The back shell covers motors and board on the back of a prosthetic hand and comes off for service. From the wrist's lower face and axis, x runs to the little finger, y out of the palm, z to the fingertips (mm). It starts at z 10 as half a 58 mm circle, round the wrist's 53.2 mm platform, and may grow to 90 wide and 37 deep. Motors reach y −28. The frame's back face, y −11.5, has M2 threads at x/z −12.8/83, 22/81, ±20/23.5. The palm shell's 2 mm wall meets it at y −3 by the wrist, −8 from z 45 to 62 and −4.5 at 82, with an inner rebate 1.8 deep behind 0.85 of wall. Four 12 wide knuckle housings pass out at the top, with their axles at x −22.7, −4.3, 14.7, 33.4, near z 115. An 8.4 button switch sits 3 below the skin at −27.8/−30.3/66 and takes 20 N. Two plugs at the board's edges reach x −25.9 and 27.8, y −20, from z 30 to 38, and the thumb's rubber gaiter leaves the palm shell close to the seam, near x −35, z 44. Expect rain and knocks; 250 a year.

A curved cover with bosses, a lip and a button well would need a costly mould for 250 a year. Printed in PA12 powder it needs none, and the nylon is tough enough for knocks. It is painted.

The wall is 2 mm. Along the seam a lip, 1 mm thick and 1.5 mm long, enters the palm shell's rebate; with silicone grease it keeps out splashes. The lip breaks off where the shell must pass the knuckles, whose openings leave 0.3 mm round the backs of the housings.

Four hollow stems reach down to the frame, so the screws clamp against metal and don't bend the wall. Two need 20 mm screws and two 12 mm, because the shell stands higher near the fingers. The heads sink into 4.6 mm wells.

The button's well is 9.4 mm wide, with its own floor and collar to back the switch under 20 N, and a notch lets the switch's lead out. A sunk pattern, 1 mm deep, decorates the back.

Left open, the shell would let rain in round the knuckles, whose gaps widen to 1.2 mm a side near the seam, through the 0.4 mm gap round the wrist's platform, and past the switch, which leaves slits up to 0.7 mm wide at the notch's corners. So the notch is closed round the lead with silicone sealant once the switch is stuck down, and the gap at the wrist is packed with silicone grease as the shell goes on. Grease would not stay in the wider gaps at the knuckles: they are filled with sealant too, wiped flush to clear the fingers, with the housings and the palm shell's edge greased first so that the shell still comes off. The sealant is a neutral-curing one, since the kind that gives off acetic acid can corrode the board. After each service the grease is renewed and any torn sealant made good. The palm shell has the same gaps on its side, 0.4 mm at the wrist and 1.2 mm beside the knuckles; its designer is asked to have them closed too, clear of the moving fingers.

The part in CadQuery (millimetres):

```python
"""Back shell."""

import math
import cadquery as cq

CENTRES = 9.5
CASE_W = 12
CASE_FOOT = -19
CHEEK_R = 4.5
TAIL_Y = (-3.2, 2.5)
TAIL_SCREWS = (-22.5, -29.5)
CLEARANCE = {2: 2.4, 2.5: 2.7, 3: 3.4, 4: 4.5}
FINGERS = {  # knuckle axle x, y, z; splay; lean as posed
    "index": (-22.7, -10, 117.7, -1.5, 28),
    "middle": (-4.3, -12.5, 118.3, -1, 27),
    "ring": (14.7, -11.5, 114.6, 2.5, 22),
    "little": (33.4, -8.5, 112.3, 4.5, 26),
}
THUMB_AXIS = (-20, 13, 41)
CARRIER_L = 20
THUMB_SWING = 15
THUMB_LEAN = 34.5
THUMB = [(18, -10, 10, -17.4, 5.4, 2.2, 2.9, -6), (32, -10.4, 10.4, -17.4, 5.4, 2.2, 2.9, -6), (52, -10.3, 10.3, -17.4, 5.1, 2.2, 2.9, -6),
         (70, -10.1, 10.1, -17.3, 4.8, 2.3, 2.9, -6), (78, -9.5, 9.5, -13.2, 4.6, 2.4, 2.9, -3.5), (83, -9, 9, -9.5, 4.4, 2.5, 2.9, -2)]
GROOVE_DEPTH = 0.6
PALM = [(10, -29, 29, -29, 29, 2, 2, 0, 0, 0), (17, -29, 29, -29, 29, 2, 2, 0, 0, 0), (23, -30.5, 30.5, -30, 28.5, 2.2, 2.1, -1, 0, 0),
        (31, -33, 35, -32, 26, 2.5, 2.5, -2, 0, 0), (42, -35, 39, -33, 20, 2.9, 3.2, -3, 0, 0), (53, -37, 40, -33.5, 12, 3.15, 3.8, -5, 0, 0),
        (64, -39.5, 40.5, -33.5, 4.5, 3.15, 4, -6, 0, 0), (78, -42.5, 41, -33.5, 3, 3.2, 4, -7, 0.6, 0.03), (92, -41.5, 42, -33, 3, 3.3, 4, -8, 2, 0.08)]
PALM_TOP = (106, -32, 38, -19, -6, 3, 3, -11, 1.2, 0.08)
WALL, RELIEF, SHELL_GAP = 2, 1, 0.3
LIP_L = 1.5
SEAM = [(-3, 5), (-3, 22, 20), (-8, 45, 30), (-8, 62, 30), (-4.5, 82, 30), (-5, 97, 15), (-12, 112)]  # between the two shells: y, z, radius
RELIEF_Z, RELIEF_RADII = 53.5, (10, 17, 23, 31.5)
RELIEF_STROKES = [(-12.9, 8.2, 96), (0, 7.6, 100), (12.9, 8.2, 94)]  # x, width, top
RELIEF_CROTCH, RELIEF_ARM_TOPS = 69, (56, 70)
BACK_SCREWS = [(-12.8, 83, 20), (22, 81, 20), (-20, 23.5, 12), (20, 23.5, 12)]  # x, z, length
SHELL_GRIP, BOSS_D, STEM_D, HEAD_ROOM = 4, 7.2, 4.8, 4.6  # an M2 screw's depth in the chassis; its boss
PALM_SCREWS, COLLAR_SCREWS, COLLAR_SCREW_Z = [(-13, 93), (22.6, 90)], (22, 68), 13.5  # x, z; angles round the collar, and height
BUTTON_AT = (-27.8, -30.3, 66)
BUTTON_TURN = -23
BUTTON_TILT = 4
BUTTON_D = 8.4
BUTTON_DEPTH = 3
PALM_STRUTS = [(-31, 25, 79.2, 81.2), (0.5, 31, 65, 67), (1.2, 3.2, 66, 80), (-30.5, -28.5, 80, 97), (-14, -12, 80, 91), (3.8, 5.8, 80, 96), (21.6, 23.6, 80, 88)]
WELL_D = 5.2  # a finger's two screws come out through the palm
GAITER = [((-7, -18, 23), (-13, -18, 3), (3, -6, -18), (17, -8, 2)),
          ((-8, -13, 26), (-18, -15, 3), (3, 0, -21), (22, -4, 2)),
          ((-8, -7, 30), (-22, -10, 3), (2, 7, -25), (28, 2, 2)),
          ((-6, -2, 29.5), (-22, -3, 2), (3, 13, -25), (27, 8, 2)),
          ((-4, 3, 24.5), (-15.5, 4, 2), (2, 16, -18), (17, 11, 2)),
          ((-1, 7, 27.5), (-20, 11, 2), (4, 22, -22), (24, 16, 2)),
          ((0, 12, 26.5), (-19, 17, 3), (4, 27, -19), (23, 21, 3)),
          ((0, 15, 21.5), (-14, 21, 4), (2, 29, -12), (14, 23, 4)),
          ((0, 19, 25.5), (-17, 26, 7), (4, 35, -13), (21, 28, 7)),
          ((0, 23, 26.5), (-16, 31, 10), (4, 40, -8), (19.5, 33, 10)),
          ((0, 26, 24.5), (-13, 34, 13), (1, 41, -2), (12.5, 35, 13)),
          ((0, 28, 27), (-13.5, 37, 16), (2, 47, 1), (15, 38, 16)),
          ((0, 30, 28), (-12.5, 41, 19), (1, 52, 11), (14, 41, 19))]
CUFF_Z = (33, 35)
CUFF_STRETCH = 0.3
GAITER_WALL = 1.1
PLATFORM_D = 53.2
CHASSIS_Y = (-11.5, -3.5)
CRADLE_FLOOR = 2.5
BOARD_Y = -14.5
BOARD_T = 1.2
MOTOR_SOCKETS = {"index": (-20.4, 41.5), "middle": (-4.7, 41.5), "ring": (10.9, 41.5), "little": (20.8, 41.5), "thumb": (-21, 33.8, 90), "swing": (22.9, 33.7, -90)}  # x, z; turn, if side entry
SOCKET_BODIES = {6: (8, 5.2, 4.4), 2: (4, 4.25, 2.9)}  # by poles: width, length along the plug, thickness; Molex Pico-Clasp and JST SH
SOCKET_BACK, PLUG_GRIP = -1.8, 1.5  # from a footprint's origin to its socket's back; how far a plug stands out


def sin(degrees):
    return math.sin(math.radians(degrees))


def cos(degrees):
    return math.cos(math.radians(degrees))


def outline(corners):
    """A sketch of straight sides through corners (u, v), rounded where a corner has a radius as well."""
    sketch = cq.Sketch().face(cq.Wire.makePolygon([cq.Vector(c[0], c[1], 0) for c in corners], close=True))
    for u, v, radius in (c for c in corners if len(c) > 2):
        sketch = sketch.vertices(cq.NearestToPointSelector((u, v, 0))).fillet(radius).reset()
    return sketch


def slab(corners, width):
    """A side view (y, z), given a width about x = 0."""
    return cq.Workplane("YZ", origin=(-width / 2, 0, 0)).placeSketch(outline(corners)).extrude(width)


def cylinders(places, radius, height, start=0):
    """A cylinder at each place, along its z from start."""
    return cq.Workplane().newObject([cq.Solid.makeCylinder(radius, height, cq.Vector(0, 0, start)).moved(place) for place in places])


def copies(tool, places):
    """The same body at each place."""
    return cq.Workplane().newObject([tool.val().moved(place) for place in places])


def spot(place, point):
    """Where a point given in a place's own axes lies."""
    return cq.Vector(*(place * cq.Location(point)).toTuple()[0])


def totals(steps):
    """Running totals of the steps, from 0."""
    run = [0]
    for step in steps:
        run.append(run[-1] + step)
    return run


def reached(run, s):
    """How many of the running totals lie within s."""
    return sum(r <= s for r in run)


def even(rows, count):
    """Rows at even steps, on curves that pass through the given ones and never overshoot them."""
    steps = [math.hypot(b[0] - a[0], max(abs(v - u) for u, v in zip(a[1:5], b[1:5]))) for a, b in zip(rows, rows[1:])]
    rates = [[(v - u) / h for u, v in zip(a, b)] for a, b, h in zip(rows, rows[1:], steps)]
    slopes = [rates[0], *([2 * p * q / (p + q) if p * q > 0 else 0 for p, q in zip(a, b)] for a, b in zip(rates, rates[1:])), rates[-1]]
    run, out = totals(steps), []
    for i in range(count):
        s = i * run[-1] / (count - 1)
        k = min(reached(run, s), len(steps)) - 1
        t, h = (s - run[k]) / steps[k], steps[k]
        out.append([(1 + 2 * t) * (1 - t) ** 2 * a + t * (1 - t) ** 2 * h * p + t * t * (3 - 2 * t) * b + t * t * (t - 1) * h * q
                    for a, b, p, q in zip(rows[k], rows[k + 1], slopes[k], slopes[k + 1])])
    return out


def dome(row, top):
    """Rows that round a body off, from its last full row to a small flat top."""
    return [(row[0] + (top[0] - row[0]) * sin(a) / sin(80), *(u + (v - u) * (1 - cos(a)) / (1 - cos(80)) for u, v in zip(row[1:], top[1:]))) for a in range(16, 81, 16)]


def ring(points):
    """A smooth closed curve through the points."""
    way = (points[1] - points[-1]) * (2 / 3) - (points[2] - points[-2]) * (1 / 12)
    edge = cq.Edge.makeSpline([*points, points[0]], tangents=[way, way], parameters=list(range(len(points) + 1)), scale=False)
    return cq.Wire.assembleEdges([edge])


def section(count, z, x0, x1, y0, y1, back, front, mid, valley=0.0, fall=0.0):
    """One row as a closed curve through count points."""
    first, pitch, fine = FINGERS["index"][0], (FINGERS["little"][0] - FINGERS["index"][0]) / 3, []
    for a in (70 + k / 2 for k in range(721)):
        power, depth = (front, y1 - mid) if sin(a) > 0 else (back, y0 - mid)
        x = (x0 + x1) / 2 + (x1 - x0) / 2 * math.copysign(abs(cos(a)) ** (2 / power), cos(a))
        dip = valley * sin(180 * (x - first) / pitch) ** 2 * (sin(a) < 0 < x - first < 3 * pitch)
        fine.append(cq.Vector(x, mid + depth * abs(sin(a)) ** (2 / power) + dip, z - fall * x))
    run = totals((b - a).Length for a, b in zip(fine, fine[1:]))
    spots = [(reached(run, run[-1] * k / count) - 1, run[-1] * k / count) for k in range(count)]
    return ring([fine[i] + (fine[i + 1] - fine[i]) * ((s - run[i]) / (run[i + 1] - run[i])) for i, s in spots])


def body(rows, around=20, along=20):
    """A smooth solid along z through the rows."""
    return cq.Solid.makeLoft([section(around, *row) for row in even(rows, along)])


def gaiter_rings():
    """Points round each fold of the gaiter, with two rings blended in between."""
    angles, folds = range(-70, 290, 20), []
    for top, outer, bottom, inner in ([spot(carrier_place(), p) for p in row] for row in GAITER):
        centre, saddle = (top + outer + bottom + inner) * 0.25, (top + bottom - outer - inner) * (0.25 if folds else 0.0)
        folds.append([centre + (top - bottom) * (cos(a) / 2) + (outer - inner) * (sin(a) / 2) + saddle * cos(2 * a) for a in angles])
    _, _, half, y0, y1, back, front, mid = THUMB[1]
    grow = GAITER_WALL - CUFF_STRETCH - GROOVE_DEPTH  # the cuff grips the thumb, and rolls back to bare its screws
    full = lambda v, a: math.copysign(abs(v) ** (2 / (front if cos(a) > 0 else back)), v)
    cuff = [((half + grow) * full(sin(a), a), mid + ((y1 - mid if cos(a) > 0 else mid - y0) + grow) * full(cos(a), a)) for a in angles]
    folds += [[spot(thumb_place(), (x, y, z)) for x, y in cuff] for z in CUFF_Z]
    folds = [[p * 2 - q for p, q in zip(*folds[:2])], *folds, [q * 2 - p for p, q in zip(*folds[-2:])]]
    blend = lambda a, b, c, d, t: b + (c - a) * (t / 2) + (a - b * 2.5 + c * 2 - d * 0.5) * t**2 + ((b - c) * 1.5 + (d - a) * 0.5) * t**3
    return [[blend(*four, k / 3) for four in zip(*folds[i : i + 4])] for i in range(len(folds) - 3) for k in range(3)] + [folds[-2]]


def gaiter_body():
    """The gaiter's outside, from within the palm to the cuff."""
    return cq.Solid.makeLoft([ring(row) for row in gaiter_rings()])


def palm_body(under=0.0):
    """The palm's outside, or what lies a depth under it."""
    rows = []
    for k, row in enumerate(PALM):
        a, b = PALM[max(k - 1, 0)], PALM[min(k + 1, len(PALM) - 1)]
        inward = [way * under * math.hypot(1, (b[i] - a[i]) / (b[0] - a[0]) * (k > 1)) for i, way in zip(range(1, 5), (1, -1, 1, -1))]
        rows.append((row[0] - (k == 0) * under, *(v + d for v, d in zip(row[1:5], inward)), *row[5:]))
    z, x0, x1, *rest = PALM_TOP
    return body([*rows, *dome(rows[-1], (z - under, x0 + under / 4, x1 - under / 4, *rest))], 60, 32)


def relief():
    """The sunk panel on the back: a disc inside a U with three strokes, and a band round it."""
    disc, u, inner, outer = RELIEF_RADII
    band = outer - inner
    crotch = RELIEF_CROTCH - RELIEF_Z
    sketch = (
        cq.Sketch()
        .circle(outer)
        .circle(inner, mode="s")
        .push([(0, outer / 2)])
        .rect(2 * outer, outer, mode="s")
        .reset()
        .circle(u)
        .push([(0, crotch / 2)])
        .rect(2 * u, crotch)
        .reset()
        .push([(band / 2 - outer, 0)])
        .circle(band / 2)
        .reset()
    )
    for x, width, top in [*RELIEF_STROKES, (outer - band / 2, band, RELIEF_ARM_TOPS[1])]:
        length = top - width / 2 - RELIEF_Z
        sketch = sketch.push([(x, length / 2)]).slot(length, width, angle=90).reset()
    return sketch.circle(disc, mode="s").clean()


def from_back(x, y, z):
    """A place that faces out of the back of the hand."""
    return cq.Location(cq.Plane((x, y, z), (1, 0, 0), (0, -1, 0)))


def from_palm(x, y, z):
    return cq.Location(cq.Plane((x, y, z), (1, 0, 0), (0, 1, 0)))


def button_place():
    facing = cq.Location(cq.Plane(BUTTON_AT, (0, 0, 1), (sin(BUTTON_TURN), -cos(BUTTON_TURN), 0)))
    return facing * cq.Location((0, 0, 0), (0, 1, 0), -BUTTON_TILT) * cq.Location((0, 0, -BUTTON_DEPTH))


def well_places():
    return [from_palm(p.x, CHASSIS_Y[1], p.z) for finger in FINGERS for p in knuckle_screw_spots(finger)]


def collar_screw_places(radius):
    return [cq.Location(cq.Plane((radius * cos(a), radius * sin(a), COLLAR_SCREW_Z), (0, 0, 1), (cos(a), sin(a), 0))) for a in COLLAR_SCREWS]


def shell():
    """Both shells in one: the wall with its screw bosses, and the openings for the knuckles."""
    r = CASE_W / 2 + SHELL_GAP
    bosses = [from_back(x, CHASSIS_Y[0] + SHELL_GRIP - length + 1.5, z) for x, z, length in BACK_SCREWS]
    bosses += [from_palm(x, CHASSIS_Y[1], z) for x, z in PALM_SCREWS]
    room = (
        cq.Workplane(obj=palm_body(WALL))
        .cut(cylinders(bosses, BOSS_D / 2, 20))
        .cut(cylinders([button_place() * cq.Location((0, 0, -1.4))], BUTTON_D / 2 + 1.8, 6))
    )
    for strut in PALM_STRUTS:
        room = room.cut(cq.Workplane("XZ", origin=(0, CHASSIS_Y[1], 0)).placeSketch(outline(rectangle(*strut, 0.5))).extrude(-10))
    room = room.cut(cylinders(well_places(), WELL_D / 2 + 1.3, 10))
    room = room.cut(cylinders(collar_screw_places(PLATFORM_D / 2), BOSS_D / 2 + 1, 3))
    opening = (
        cq.Workplane("XY", origin=(0, 0, CASE_FOOT - 3))
        .placeSketch(outline([(-r, -CENTRES - r, r - 0.05), (r, -CENTRES - r, r - 0.05), (r, CHEEK_R + SHELL_GAP), (-r, CHEEK_R + SHELL_GAP)]))
        .extrude(20)
        .union(slab([(-1, 0), (-1, -12.6), (6, -12.6, 4), (16, -15), (16, 0)], 2 * r + 1.8))  # room for the lug, and for the link in a fist
    )
    return cq.Workplane(obj=palm_body()).cut(room).cut(copies(opening, [knuckle_place(finger) for finger in FINGERS]))


def back_side():
    return slab([*SEAM, (-50, SEAM[-1][1]), (-50, SEAM[0][1])], 120)


def lap(length, under):
    """The inner part of the wall, along the seam and a length beyond it."""
    return (
        slab([*((y + length, *rest) for y, *rest in SEAM), *((y - WALL, z) for y, z, *_ in SEAM[::-1])], 120)
        .intersect(cq.Workplane(obj=palm_body(under)))
        .cut(cq.Workplane(obj=palm_body(WALL + GAITER_WALL)))
    )


def rectangle(x0, x1, z0, z1, radius):
    return [(x0, z0, radius), (x1, z0, radius), (x1, z1, radius), (x0, z1, radius)]


def knuckle_screw_spots(finger):
    return [spot(knuckle_place(finger), (0, TAIL_Y[1] + CRADLE_FLOOR, z)) for z in TAIL_SCREWS]


def knuckle_place(finger):
    x, y, z, splay, _ = FINGERS[finger]
    return cq.Location((x, y, z), (0, 1, 0), splay)


def carrier_place():
    return cq.Location(THUMB_AXIS, (0, 0, 1), THUMB_SWING)


def thumb_place():
    """The thumb's own axes: z from its axle to its tip, y toward its pad."""
    return carrier_place() * cq.Location((0, CARRIER_L, 0), (1, 0, 0), -THUMB_LEAN) * cq.Location((0, 0, 0), (0, 0, 1), 180)


def socket_place(x, z, turn):
    """A side entry socket lies at the board's edge."""
    return from_back(x, BOARD_Y - BOARD_T, z) * cq.Location((0, 0, 0), (0, 0, 1), turn)


panel = (
    cq.Workplane("XZ", origin=(0, -15, RELIEF_Z))
    .placeSketch(relief())
    .extrude(25)
    .cut(cq.Workplane(obj=palm_body(RELIEF)))
)

# the lip breaks off where it must pass a knuckle
gap = cq.Workplane().box(CASE_W + SHELL_GAP, CASE_W, SHELL_GAP - 2 * CASE_FOOT, centered=(True, False, True))
half = lap(LIP_L, RELIEF).cut(copies(gap, [knuckle_place(finger) for finger in FINGERS])).union(back_side())

part = shell().intersect(half).cut(cq.Workplane(obj=gaiter_body())).cut(panel)
for x, z, length in BACK_SCREWS:
    part = part.union(cylinders([from_back(x, CHASSIS_Y[0], z)], STEM_D / 2, length - SHELL_GRIP - 1))
heads = [from_back(x, CHASSIS_Y[0] + SHELL_GRIP - length, z) for x, z, length in BACK_SCREWS]
part = part.cut(cylinders(heads, HEAD_ROOM / 2, 12)).cut(cylinders(heads, CLEARANCE[2] / 2, 20, start=-20))

part = part.cut(cylinders([button_place()], BUTTON_D / 2 + 0.5, 6))
# way for the plug on the switch's lead; sealant closes it round the lead
part = part.cut(copies(cq.Workplane().box(3.2, 4.6, 4), [button_place() * cq.Location((1.6 - BUTTON_D / 2, 0, 0))]))

wide, long, thick = SOCKET_BODIES[6]
# room for the corners of the outer plugs
plug = cq.Workplane().box(wide + SHELL_GAP, long + PLUG_GRIP + SHELL_GAP, thick + SHELL_GAP, centered=(True, False, True))
part = part.cut(copies(plug, [socket_place(*MOTOR_SOCKETS[name]) * cq.Location((0, SOCKET_BACK, thick / 2)) for name in ("thumb", "swing")]))

result = part
```
